Four columns carry the orbiting tray of a tube mixer, and this is the rigid lower piece of each, between an iron base and a rubber mount. The mount's round steel plate, 29.4 mm across, must sit 45 mm above the base, and its M8 stud points down 20 mm on the column's axis; from below, an M6 screw on the same axis reaches 13 mm above the base. The mount passes on about 70 N upright and 32 N sideways, reversing up to 2,500 times a minute, and at two of the four a housing flange comes down past the column with a 34 mm round notch on its axis; the yearly need is 4,800.

The loads are small: 32 N at the mount's middle, 60 mm above the base, gives 1.9 N m. What matters is a broad seat at each end that does not rock. The column is therefore a plain 30 mm round, 45 mm long, which supports the mount's 29.4 mm plate over its full face. It still clears the 34 mm notch by 2 mm.

Turned aluminium 6061-T6 bar suits this: stock diameter, two faces and two threads. The M8 thread is 22 mm deep, so the 20 mm stud cannot bottom before the plate seats. The M6 thread is 16 mm deep for 13 mm of screw.

The core holes are drilled 25 and 21 mm deep. In a 45 mm piece they meet, but 7 mm separates the ends of the two threads. Since the joints shake, both get threadlocker.

The part in OpenSCAD (millimetres):

```openscad
// Support foot.

$fn = 96;

PILLAR_TAP = [16, 21];
MOUNT_TAP = [22, 25];
PILLAR_L = 45;
MOUNT_D = 30;
eps = 0.01;

// A blind thread from z = 0 downward, with its core hole and the drill's point.
module tapped(d, core, thread, deep) {
    rotate_extrude()
        polygon([
            [0, eps],
            [0, -deep - 0.3 * core],
            [core / 2, -deep],
            [core / 2, -thread],
            [d / 2, -thread],
            [d / 2, eps]
        ]);
}

difference() {
    cylinder(d = MOUNT_D, h = PILLAR_L);
    rotate([180, 0, 0])
        tapped(6, 5, PILLAR_TAP[0], PILLAR_TAP[1]);
    translate([0, 0, PILLAR_L])
        tapped(8, 6.8, MOUNT_TAP[0], MOUNT_TAP[1]);
}
```
